When a scrubbing robot docks, an optional arm of its station can enter an opening low on the left of the robot's front shield. The opening is routed and its edge is raw. This part finishes it and screens the view past the edge.

Measured out from the robot's middle and up from the floor:
- Opening corners at (91, 188), (93, 238), (237, 238) and (208, 194), with radii of 6, 18, 6 and 9 mm. It is cut straight along the direction of travel.
- The shield is 4 mm ABS. Its flat face there falls back 0.56 mm for each mm outward and 0.21 mm for each mm downward.
- Allow for an arm up to 70 mm wide and 24 mm high, centred at (158, 218). It enters along the direction of travel and needs at least 3 mm of play all round.
- Wet, occasional knocks from the arm. 300 a year; a small tool is acceptable.

The opening is cut along the direction of travel through a slanting face, so the liner is a short tube in that direction with a slanted rim. I mould it in ABS, which bonds well to the ABS shield. The tool is small.

A lip 1.5 mm thick and 5 mm wide lies on the shield's face and covers the raw edge. The tube is 26 mm deep, square to that face, so 22 mm stand behind the shield. Its wall is 2.3 mm.

Outside and bore both narrow toward the rear by 0.6° a side. The core of the bore draws forward and the other half draws back, without slides. That draft opens the gap to the routed edge to about 1 mm at the outer end, and the lip hides it. The arm keeps more than 3 mm above it and more than 15 mm at each side.

The model, in FreeCAD:

```python
"""Left liner."""

import math
import FreeCAD as App
import Part
from FreeCAD import Vector

Y = Vector(0, 1, 0)

HEM_Z = 168
FACE_Y = 26
JAW = [Vector(80, FACE_Y, 257), Vector(66, 37, HEM_Z), Vector(286, 143, 250)]
RECESS = [(91, 188), (93, 238), (237, 238), (208, 194)]  # x, z
RECESS_R = [6, 18, 6, 9]
LINER_WALL, LINER_DEPTH = 2.5, 26


def shape(y, by=0):
    """The outline of the recess at y, with rounded corners, moved outward."""
    points = [Vector(x, y, z) for x, z in RECESS]
    count = len(points)
    # outward normal of the side that starts at each corner
    normals = [(points[(i + 1) % count] - points[i]).cross(Y).normalize() for i in range(count)]
    arcs = []
    for i, (point, r) in enumerate(zip(points, RECESS_R)):
        n1, n2 = normals[i - 1], normals[i]
        centre = point - (n1 + n2) * (r / (1 + n1.dot(n2)))
        middle = (n1 + n2).normalize()
        arcs.append([centre + n * (r + by) for n in (n1, middle, n2)])
    edges = []
    for i, arc in enumerate(arcs):
        edges.append(Part.Arc(*arc).toShape())
        edges.append(Part.LineSegment(arc[2], arcs[(i + 1) % count][0]).toShape())
    return Part.Wire(edges)


def drafted(by, start, end, degrees=1):
    """The recess moved outward, narrowing from y = start to y = end."""
    narrow = by - abs(end - start) * math.tan(math.radians(degrees))
    return Part.makeLoft([shape(start, by), shape(end, narrow)], True, True)


def slab(start, end):
    """The layer between two offsets from the jaw's facet, measured toward the viewer."""
    a, b, c = JAW
    normal = (b - a).cross(c - a).normalize()
    if normal.dot(Y) > 0:
        normal = normal * -1
    box = Part.makeBox(1000, 1000, end - start, Vector(-500, -500, start))
    place = App.Placement(a, App.Rotation(Vector(0, 0, 1), normal))
    return box.transformed(place.toMatrix())


def handed(part, side):
    return part if side > 0 else part.mirror(Vector(0, 0, 0), Vector(1, 0, 0))


def liner_bore():
    return drafted(-LINER_WALL, 30, 170, 0.6)


side = -1

liner = drafted(-0.2, 30, 170, 0.6).common(slab(-LINER_DEPTH, 0))
lip = Part.Face(shape(0, 5)).extrude(Y * 160)
liner = liner.fuse(lip.common(slab(0, 1.5))).removeSplitter()
liner = liner.cut(liner_bore()).removeSplitter()

result = handed(liner, side)
Part.show(result)
```
